On top of our driverless truck's mast sits a small head with a navigation lidar above it and a signal lamp below. It needs a removable outer wall that keeps knocks and fingers off the wiring.

Datum is the head's rear face, its middle and its underside. A back plate has side flanges, 412 mm apart over their outsides, that reach 40 forward. They hold M5 nuts 26 forward, at heights 33 and 113. Top and floor plates close the head from 0 to 144 high and will be cut to follow your inside.

The lidar's foot is 100 mm across, centred 112 forward. Its three screws lie in ears on a 120 mm circle, one of them straight behind the centre. The lamp is centred 88 forward.

The wall carries no load but knocks, and a fitter takes it off to reach the wiring. Yearly need: 200.

One strip of 2 mm DC01 does the job, laser-cut and bent four times, with R8 inside each bend. It has no seam and slides on from the front.

The sides fit over the back plate's flanges, so the shell is 416 mm wide. Four 5.5 mm holes take its screws from outside. The sides run 52 mm straight and then slant in to a flat nose 120 mm wide. This leaves no square corner to catch, and the top still has room for the lidar's screws. The nose is 168 mm forward, so the lidar's foot ends 6 mm behind it.

The strip is 144 mm high, level with both closing plates. Its edges are broken by 0.3 mm for the fitter's hands.

The model, in CadQuery:

```python
"""Head shell, drawn where it stands on the truck: +x is forward, the head's rear face lies at x = 220 and its underside at z = 1912."""

import math
import cadquery as cq

EDGE_BREAK = 0.3  # on cut edges that a hand meets
HEAD_REAR, HEAD_SHOULDER, HEAD_FRONT, HEAD_HALF, HEAD_NOSE_HALF, HEAD_Z = 220, 272, 388, 208, 60, (1912, 2056)
SHELL_T = 2
SHELL_SCREW_X = 246
SHELL_SCREW_Z = (1945, 2025)
PASS = {3: 3.4, 4: 4.5, 5: 5.5, 6: 6.6, 8: 9, 10: 11, 12: 13.5, 16: 17.5}


def tan(degrees):
    return math.tan(math.radians(degrees))


def dress(part):
    """Breaks the cut edges of a plate, flat or bent, but for screw holes and those left square. It is done by hand, where neither tumbler nor router can."""
    return part.edges("(|Z and <X) or ((>Z or <Z) and (not <X))").chamfer(EDGE_BREAK)


def head_line(inset=0):
    slant = math.degrees(math.atan2(HEAD_HALF - HEAD_NOSE_HALF, HEAD_FRONT - HEAD_SHOULDER))
    side = [(HEAD_REAR, HEAD_HALF - inset), (HEAD_SHOULDER - inset * tan(slant / 2), HEAD_HALF - inset), (HEAD_FRONT - inset, HEAD_NOSE_HALF - inset * tan(45 - slant / 2))]
    return [(x, -y) for x, y in side] + side[::-1]


def head_block(inset, radius):
    """The full head within a line, its four bends rounded."""
    return (
        cq.Workplane("XY", origin=(0, 0, HEAD_Z[0]))
        .polyline(head_line(inset))
        .close()
        .extrude(HEAD_Z[1] - HEAD_Z[0])
        .edges("|Z and (not <X)")
        .fillet(radius)
    )


dressed = True

screw_holes = (
    cq.Workplane("XZ")
    .pushPoints([(SHELL_SCREW_X, z) for z in SHELL_SCREW_Z])
    .circle(PASS[5] / 2)
    .extrude(HEAD_HALF, both=True)
)

part = head_block(0, 8 + SHELL_T).cut(head_block(SHELL_T, 8)).cut(screw_holes)
if dressed:
    part = dress(part)

result = part
```
